- Two-armed lever that turns a small piston's push into grip on a moulded part. Datum: pivot axis; x outward from the gripper's centre, z up.
- Pivot: 2.5 m6 dowel across a slot 4.15 wide. The body ends at x 3.8 and z -8.
- Slot floor: x 0.2 above z 6.5 (open stop), x -2.5 down to z -3.6, then x -0.7 (stop after 14° of swing).
- Piston: flat face of 8.14 mm, axis at z 12.5, resting at x -0.9. It moves 3.08 outward with up to 51 N.
- Spring: 3.5 mm, at z -5.1, seat at x 0.77, pushing outward with 13 to 19 N.
- Soft pad: back 17 x 8 at x 10.8, lower edge at z -30. Its stems at z -24.9 and -14.9 have 2.9 necks, 1.3 long, then 4 mm bulbs 2.4 long. It takes 28 N outward at z -21.5.
- 4,000 a year, each for 2 million cycles.

The lever must leave its slot at the body's lower end and reach out to x 10.8, so it has a crank, 3 high and 4 wide. The pad's load bends it with 28 x 15 / 6 = 70 MPa, perhaps 110 MPa at the 1 mm root radius. For millions of cycles that calls for 7075-T6 rather than 6061.

It is profiled from flat bar. The end block stays 8 wide for the pad, and the rest is thinned to 4 for the slot. Hard anodising protects the reamed 2.56 hole.

A nose of R3, centred at z 12.9, rocks on the piston from 0.4 above its centre to 0.5 below. The spring's seat slopes by 7°, square to the spring at half swing. A 1.2 mm toe lies flat on the lower stop when shut.

The block is 4 thick: 2.5 mm counterbores hide the bulbs, and the remaining 1.5 mm stretches the 1.3 mm necks, which pulls the pad tight.

The part in FreeCAD (millimetres):

```python
"""Finger."""

import FreeCAD as App
import Part
from FreeCAD import Vector
from math import cos, radians, sin, sqrt, tan

EDGE = 0.3  # broken edges and lead-ins
RIM = 0.2  # small chamfer at rims and at the mouths of holes
SWING = 14  # of each finger, from open to shut
BODY_Z = 22  # underside above the fingertips
BODY_D = 30
BORE_FLOOR = 4.9  # from the gripper's central axis; the piston's inner stop
SLOT_FLOOR = 11.4  # from the gripper's central axis; the open stop of the tail
STEP_FLOOR = 10.5  # at the slot's lower end; the toe lands on it when the finger shuts on nothing
PIVOT_R = 11.2
PIVOT_Z = 8
PISTON_DOWN = 4.7  # its outer face lies this deep in the open bore
FINGER_T = 4
FINGER_SPAN = 52  # over the backs of opposite fingers
TAIL_H = 14.3
TAIL_LEAN = 2  # the tail's back falls in by this much
KNEE_Z = 3.5
CRANK_T = 3
CRANK_R = 4.2
ELBOW_R = 1
ROOT_R = 1  # under the crank, where the grip bends the finger most
BLEND_R = 0.5  # from the crank's sides to the end block's shoulders
SQUARE_RUN = 1.8  # of the crank's underside beside the end block, whose edges stay square
BLOCK_H = 21.5
BLOCK_W = 8
BLOCK_T = 4
PIVOT_HOLE_D = 2.56  # reamed; its hard anodising leaves 0.03 of play on the dowel
BOSS_R = 2.3
TAIL_RAKE, HEEL_RAKE = 35, 65  # of the edges that leave the boss
THROAT_R = 1.6
TOE_H = 1.2  # land that lies flat on the body when the finger is shut
TAIL_DROP = 0.5  # the tail's top slopes inward
NOSE_Z, NOSE_R = 12.9, 3  # the round that rocks on the middle of the piston's face
NOSE_GAP = 0.02  # to the piston while both lie on their stops
STEM_HEIGHTS = (5.1, 15.1)  # above the fingertip
STEM_HOLE_D = 3
COUNTERBORE_D = 5.5
COUNTERBORE_DEPTH = 2.5
BODY_R = BODY_D / 2
PIVOT_H = BODY_Z + PIVOT_Z
PISTON_L = BODY_R - PISTON_DOWN - BORE_FLOOR
BACK_X = FINGER_SPAN / 2 - PIVOT_R
FACE_X = BACK_X - BLOCK_T
KNEE_X = BODY_R - PIVOT_R
STOP_X = SLOT_FLOOR - PIVOT_R
SHUT = radians(SWING)
NOSE_X = BORE_FLOOR + PISTON_L + NOSE_GAP + NOSE_R - PIVOT_R
TOE_X = (STEP_FLOOR - PIVOT_R) / cos(SHUT) + PIVOT_Z * tan(SHUT)
HEEL_X, HEEL_Z = TOE_X - TOE_H * tan(SHUT), TOE_H - PIVOT_Z
HEEL_SLOPE = tan(SHUT / 2)  # the spring's seat is square to it at half swing


def side_point(x, z):
    """A point on the finger's side at -Y."""
    return Vector(x, -FINGER_T / 2, z)


def rounded_run(*corners):
    """Edges of an open polyline through corners given as (x, z, radius)."""
    points = [side_point(x, z) for x, z, radius in corners]
    edges = []
    last = points[0]
    for i in range(1, len(points) - 1):
        corner, radius = points[i], corners[i][2]
        if radius == 0:
            edges.append(Part.LineSegment(last, corner).toShape())
            last = corner
            continue
        back = (points[i - 1] - corner).normalize()
        ahead = (points[i + 1] - corner).normalize()
        half = back.getAngle(ahead) / 2
        start = corner + back * (radius / tan(half))
        end = corner + ahead * (radius / tan(half))
        middle = corner + (back + ahead).normalize() * (radius / sin(half) - radius)
        edges.append(Part.LineSegment(last, start).toShape())
        edges.append(Part.Arc(start, middle, end).toShape())
        last = end
    edges.append(Part.LineSegment(last, points[-1]).toShape())
    return edges


def finger_outline():
    """The finger from the side, as a face at -Y."""
    top = TAIL_H - TAIL_DROP
    brow = (NOSE_X - sqrt(NOSE_R**2 - (top - NOSE_Z) ** 2), top)
    up, down = radians(TAIL_RAKE), radians(HEEL_RAKE)
    boss_start, boss_end = (-BOSS_R * cos(up), BOSS_R * sin(up)), (-BOSS_R * cos(down), -BOSS_R * sin(down))
    throat = (STOP_X, boss_start[1] + (STOP_X - boss_start[0]) / tan(up))
    fall = (HEEL_X - (boss_end[1] - HEEL_Z) * HEEL_SLOPE - boss_end[0]) / (tan(down) - HEEL_SLOPE)
    hollow = (boss_end[0] + fall * tan(down), boss_end[1] - fall)
    crank_z = CRANK_T - PIVOT_Z

    # round under the nose, tangent to it and to the tail's front
    nose = side_point(NOSE_X, NOSE_Z)
    chin_x = STOP_X - THROAT_R
    chin_z = NOSE_Z - sqrt((NOSE_R + THROAT_R) ** 2 - (NOSE_X - chin_x) ** 2)
    chin = side_point(chin_x, chin_z)
    to_nose = (nose - chin).normalize()
    chin_start = chin + to_nose * THROAT_R
    chin_middle = chin + (to_nose + Vector(1, 0, 0)).normalize() * THROAT_R
    chin_end = side_point(STOP_X, chin_z)

    edges = rounded_run(
        (*boss_end, 0),
        (*hollow, THROAT_R),
        (HEEL_X, HEEL_Z, 0),
        (TOE_X, -PIVOT_Z, 0),
        (FACE_X, -PIVOT_Z, ROOT_R),
        (FACE_X, -PIVOT_H, 0),
        (BACK_X, -PIVOT_H, 0),
        (BACK_X, crank_z, ELBOW_R),
        (KNEE_X, crank_z, CRANK_R),
        (KNEE_X, KNEE_Z, 0),
        (KNEE_X - TAIL_LEAN, TAIL_H, 0),
        (*brow, 0),
    )
    edges.append(Part.Arc(side_point(*brow), side_point(NOSE_X - NOSE_R, NOSE_Z), chin_start).toShape())
    edges.append(Part.Arc(chin_start, chin_middle, chin_end).toShape())
    edges += rounded_run((STOP_X, chin_z, 0), (*throat, THROAT_R), (*boss_start, 0))
    edges.append(Part.Arc(side_point(*boss_start), side_point(-BOSS_R, 0), side_point(*boss_end)).toShape())
    return Part.Face(Part.Wire(edges))


shoulder = BLOCK_H - PIVOT_H
block = Part.makeBox(BLOCK_T, BLOCK_W, BLOCK_H, Vector(FACE_X, -BLOCK_W / 2, -PIVOT_H))
block = block.makeChamfer(EDGE, [e for e in block.Edges if abs(e.CenterOfMass.y) > BLOCK_W / 3])
neck = Part.makeBox(BLOCK_T, FINGER_T, 2 * BLEND_R, Vector(FACE_X, -FINGER_T / 2, shoulder))
block = block.fuse(neck).removeSplitter()
block = block.makeFillet(BLEND_R, [
    e for e in block.Edges
    if abs(abs(e.CenterOfMass.y) - FINGER_T / 2) < 1e-4 and abs(e.CenterOfMass.z - shoulder) < 1e-4
])

# tail and crank, with broken edges as far as the end block
blank = finger_outline().extrude(Vector(0, FINGER_T, 0))
finger = blank.makeChamfer(RIM, [e for e in blank.Edges if abs(abs(e.CenterOfMass.y) - FINGER_T / 2) < 1e-4])
square_top = CRANK_T - PIVOT_Z - ELBOW_R - 2 * RIM
square = blank.common(Part.makeBox(
    BACK_X, FINGER_T, PIVOT_H, Vector(FACE_X - SQUARE_RUN, -FINGER_T / 2, square_top - PIVOT_H)
))
finger = finger.fuse(square).removeSplitter()

# end block that carries the pad
finger = finger.fuse(block).removeSplitter()
hole_r = PIVOT_HOLE_D / 2
finger = finger.cut(Part.makeCylinder(hole_r, FINGER_T, Vector(0, -FINGER_T / 2, 0), Vector(0, 1, 0)))
for side in (-1, 1):
    finger = finger.cut(Part.makeCone(
        hole_r + EDGE, hole_r, EDGE, Vector(0, side * FINGER_T / 2, 0), Vector(0, -side, 0)
    ))

# holes for the pad's stems
for height in STEM_HEIGHTS:
    back = Vector(BACK_X, 0, height - PIVOT_H)
    face = Vector(FACE_X, 0, height - PIVOT_H)
    inward = Vector(-1, 0, 0)
    finger = finger.cut(Part.makeCylinder(STEM_HOLE_D / 2, BLOCK_T, back, inward))
    finger = finger.cut(Part.makeCylinder(COUNTERBORE_D / 2, COUNTERBORE_DEPTH, back, inward))
    finger = finger.cut(Part.makeCone(COUNTERBORE_D / 2 + RIM, COUNTERBORE_D / 2, RIM, back, inward))
    finger = finger.cut(Part.makeCone(STEM_HOLE_D / 2 + EDGE, STEM_HOLE_D / 2, EDGE, face, Vector(1, 0, 0)))

result = finger.removeSplitter()
Part.show(result)
```
